Each corner of a wafer stage's gantry floats on an air pad, and a bracket on the beam's upright outer face holds the pad's M12 x 1 stem, whose height is set and locked by two nuts, 28 mm across and 14 mm high. The stem stands 35 mm out from that face; the pad with its retainer reaches 22 mm above the granite, a shelf hangs at 132 mm, a cable gland 56 mm out from the face, and a magnet track ends 27 mm from the stem's axis toward the beam's middle. The pad pushes up with an estimated 710 N at most, on a film of 5 to 10 µm that the bracket's give must not upset, and four corners a stage make 48 a year.

Stiffness counts here, not strength. The stem passes through a shelf 24 mm thick that grows out of a 15 mm back plate. Even with no other support it gives by only 710 x 20³ / (3 x 69 000 x 50 x 24³ / 12) = 0.0005 mm in bending and, being so short, by another 1.2 x 710 x 20 / (26 000 x 50 x 24) = 0.0005 mm in shear. Together that is 0.001 mm, a fifth of the thinnest film. A 13 mm web along one side stiffens it further. The other side and the front stay open, so that spanners reach the nuts above and below the shelf.

Shelf and screws lie evenly about the bracket's mid height. Turned over, the same piece therefore fits the two corners of the other hand, and one part serves all four.

Two M6 screws, 78 mm apart, hold it to the beam. Their heads are sunk into the back plate, clear of the nuts. The stem's hole is 12.5 mm, so the thread slides through and only the nuts set the height.

Aluminium 6061 keeps the moving gantry light. At 48 a year it is milled from solid, then anodised.

The part in FreeCAD (millimetres):

```python
"""Pad bracket, worked out at the rear right corner: x and y from the gantry's middle, z above the granite.

The finished solid has its origin on the beam's face, at the bracket's mid height and in line with the stem.
Its x points up, its y away from the beam's middle and its z out from the face.
"""

import FreeCAD as App
import Part
from FreeCAD import Vector

RIGHT = Vector(1, 0, 0)
REAR = Vector(0, 1, 0)
UP = Vector(0, 0, 1)
BEAM_Y = (205, 305)
LIFT_PAD_X, LIFT_PAD_Y = 472, 340
PAD_BRACKET_X, PAD_BRACKET_H, PAD_BRACKET_D, PAD_SHELF_T = (455, 505), (26, 120), 53, 24
STEM_D = 12
SCREW_HOLE_D, SCREW_HEAD_D, SCREW_GRIP = 6.6, 11, 8


def mid(pair):
    return (pair[0] + pair[1]) / 2


def span(pair):
    return pair[1] - pair[0]


def about(size, middle=0):
    return middle - size / 2, middle + size / 2


def block(x, y, z, radius=0):
    """A box between the given limits, with its upright edges rounded."""
    solid = Part.makeBox(span(x), span(y), span(z), Vector(x[0], y[0], z[0]))
    if radius:
        solid = solid.makeFillet(radius, [e for e in solid.Edges if e.BoundBox.ZLength > span(z) / 2])
    return solid


PAD_BRACKET_AT = App.Placement(Vector(LIFT_PAD_X, BEAM_Y[1], mid(PAD_BRACKET_H)),
                               App.Rotation(UP, RIGHT, REAR, "ZXY"))

reach = (BEAM_Y[1], BEAM_Y[1] + PAD_BRACKET_D)
part = block(PAD_BRACKET_X, reach, PAD_BRACKET_H)
for h in about(span(PAD_BRACKET_H) + PAD_SHELF_T, mid(PAD_BRACKET_H)):
    part = part.cut(block((PAD_BRACKET_X[0] - 20, PAD_BRACKET_X[1] - 13), (reach[0] + 15, reach[1] + 20),
                          about(span(PAD_BRACKET_H), h), 7))

# The stem's hole through the shelf
part = part.cut(Part.makeCylinder((STEM_D + 0.5) / 2, span(PAD_BRACKET_H),
                                  Vector(LIFT_PAD_X, LIFT_PAD_Y, PAD_BRACKET_H[0]), UP))

# The screw holes, with room for the heads
for h in about(78, mid(PAD_BRACKET_H)):
    face = Vector(483, BEAM_Y[1], h)
    part = part.cut(Part.makeCylinder(SCREW_HOLE_D / 2, SCREW_GRIP, face, REAR))
    part = part.cut(Part.makeCylinder(SCREW_HEAD_D / 2, 16, face + REAR * SCREW_GRIP, REAR))

# From the gantry's frame to the bracket's own
result = part.removeSplitter().transformed(PAD_BRACKET_AT.inverse().toMatrix())
Part.show(result)
```
